A 24 V brake magnet needs a former for its coil, 1430 turns of 0.26 mm enamelled wire, that keeps the wire off the iron at up to 120 °C. Wound on its own, it drops into a ring groove in the iron body, 36 mm inside, 56 mm outside and 16.5 mm deep from the pole face, and is then potted there with epoxy. Both ends of the coil leave through a slot in the groove's outer wall, 5 mm wide and 6 mm deep from the pole face. Plan for 50,000 a year.

Room for copper is what counts in this groove, so the walls are as thin as I can mould well: 0.8 mm flanges in PBT-GF30. The bobbin is 16 mm long and 55.4 mm across, which leaves 0.5 mm in depth and 0.3 mm all round for the resin.

The core is 38.2 mm outside. Wound out to 54.8 mm, the room is about 8.3 x 14.2 = 118 mm², and 1430 turns hold 76 mm² of copper, a fill of 64 %. That is tight but can be wound neatly.

Two slides form the winding room, so the flanges' inner faces lean by 0.7 degrees to let them out. The bore is 36.2 mm at its narrow end and opens with draft, so it passes over the iron without force. Small radii where core and flanges meet help the thin flanges stand the winding's side push.

With unbroken flanges, the start of the wire would have no way out of its own: from the core it would have to climb 8.3 mm inside the winding room, pressed against the edges of some 30 layers, where its enamel can chafe through and short out turns. So the flange at the pole face has a slot 1 mm wide, right through its 0.8 mm and from the rim down to the core; the start lies in it, taped off from the winding, and the slot is turned to the one in the iron.

The part in FreeCAD (millimetres):

```python
"""Brake bobbin.

z = 0 is the face of the front flange, 0.5 mm below the iron's pole face; Z runs to the groove's floor.
"""

import math
import FreeCAD as App
import Part
from FreeCAD import Vector

GROOVE_IN_D = 36
BOBBIN_D = 55.4
BOBBIN_L = 16
BOBBIN_WALL = 0.8
START_SLOT_W = 1


def slope(depth, degrees):
    return depth * math.tan(math.radians(degrees))


def half_section(points):
    """A (radius, z) outline, to be revolved about Z; a third number rounds that corner."""
    corners = [Vector(p[0], 0, p[1]) for p in points]
    ends = []
    for k, (corner, point) in enumerate(zip(corners, points)):
        if len(point) == 3:
            back = (corners[k - 1] - corner).normalize()
            on = (corners[(k + 1) % len(corners)] - corner).normalize()
            half = back.getAngle(on) / 2
            run = point[2] / math.tan(half)
            middle = corner + (back + on).normalize() * (point[2] / math.sin(half) - point[2])
            ends.append((corner + back * run, middle, corner + on * run))
        else:
            ends.append((corner,))
    edges = []
    for k, end in enumerate(ends):
        edges.append(Part.LineSegment(ends[k - 1][-1], end[0]).toShape())
        if len(end) == 3:
            edges.append(Part.Arc(*end).toShape())
    return Part.Face(Part.Wire(edges))


BOBBIN_CORE_D = GROOVE_IN_D + 0.6 + 2 * BOBBIN_WALL
BOBBIN_DRAFT = slope((BOBBIN_D - BOBBIN_CORE_D) / 2, 0.7)

bore, core, rim, t = GROOVE_IN_D / 2 + 0.1, BOBBIN_CORE_D / 2, BOBBIN_D / 2, BOBBIN_WALL
bobbin = half_section([(bore + slope(BOBBIN_L, 0.6), 0), (rim, 0), (rim, t), (core, t + BOBBIN_DRAFT, 0.4), (core, BOBBIN_L - t - BOBBIN_DRAFT, 0.4),
                       (rim, BOBBIN_L - t), (rim, BOBBIN_L), (bore, BOBBIN_L)]).revolve(Vector(0, 0, 0), Vector(0, 0, 1), 360)
# way out for the wire's start, cut through the small radius at the core too
bobbin = bobbin.cut(Part.makeBox(core, START_SLOT_W, 4 * t, Vector(core + 0.02, -START_SLOT_W / 2, -2 * t)))

result = bobbin
Part.show(result)
```
